- Gives the drive wheel of an 18 kg robotic mower its grip on wet grass and on slopes of 22°.
- Datum: the wheel's axis, with z outward from the wheel's inner face.
- Sits on a rim of glass-filled nylon. The drum's outside has a radius of 92 at z 1.5 and 91.5 at z 43; its wall is about 3 thick, and a flat web closes it at z 43.
- A trim ring of radius 88.2 stands on the web and must stay free.
- The rolling radius is 112. Neighbours come as near as radius 115, z -3 and z 50.
- Carries up to 75 N, drives with up to 10 N m and takes side forces of 25 N.
- Sun, frost, mud, hosing.
- 80,000 a year; moulds may have four slides at most.

Ten newton metres at 112 mm are 89 N of pull, more than smooth rubber holds on wet grass. So the tread has to dig in.

TPE is moulded straight onto the nylon rim, which saves a gluing or stretching step on 80,000 wheels. The tyre also wraps the drum: a lip 1.5 mm thick at the inner edge and one 3 mm thick over the web keep side forces from pushing it off. The outer lip stops at radius 89, 0.8 mm clear of the trim ring.

The carcass is 5 mm thick. On it stand four rows of 18 lugs, 15 mm high. Every other row is turned by half a pitch, so a lug meets the ground every 10° and the wheel runs more evenly. Each lug tapers from 15 mm to 3 mm along the tread; the tip bites, mud falls out, and the soft lugs can bend out of the four slides.

CAD program (build123d, mm):

```python
"""Tyre."""

from build123d import *

WHEEL_R = 112
WHEEL_W = 46
DRUM_R, TYRE_R, LUGS, LUG_ROWS, WEB_Z = 92, 97, 18, (5.5, 17.5, 28.5, 40.5), 43


def grown(points, by):
    """The outline, counter-clockwise, moved outward."""
    area = sum(a[0] * b[1] - a[1] * b[0] for a, b in zip(points, [*points[1:], points[0]]))
    points = [Vector(*p) for p in (points if area > 0 else points[::-1])]
    out = []
    for k, p in enumerate(points):
        a, b = ((q - r).normalized().cross(Vector(0, 0, 1)) for q, r in ((p, points[k - 1]), (points[(k + 1) % len(points)], p)))
        out.append(tuple(p + (a + b) * (by / (1 + a.dot(b))))[:2])
    return out


def turned(profile, rounded=None):
    """An (r, z) profile turned about z; rounded gives a radius for corners by their number."""
    with BuildPart() as part:
        with BuildSketch(Plane.XZ) as sketch:
            Polygon(*grown(profile, 0), align=None)
            for k, r in (rounded or {}).items():
                fillet(sketch.vertices().sort_by_distance((*profile[k], 0))[0], r)
        revolve(axis=Axis.Z)
    return part.solid()


with BuildPart() as part:
    add(turned([(DRUM_R - 2.8, 0), (TYRE_R - 0.5, 0), (TYRE_R, WHEEL_W / 2), (TYRE_R - 0.5, WHEEL_W), (DRUM_R - 3, WHEEL_W), (DRUM_R - 3, WEB_Z), (DRUM_R - 0.5, WEB_Z),
                (DRUM_R, 1.5), (DRUM_R - 2.8, 1.5)]))
    lug = Solid.make_wedge(16, WHEEL_R - TYRE_R + 1.5, 10.4, 6.4, 1.4, 9.6, 9, Plane((-8, TYRE_R - 1.5, -5.2)))
    add([Rot(0, 0, 90 + (k + row % 2 / 2) * 360 / LUGS) * Pos(0, 0, z) * Rot(0, 0, 180) * lug for row, z in enumerate(LUG_ROWS) for k in range(LUGS)])

result = part.part
```
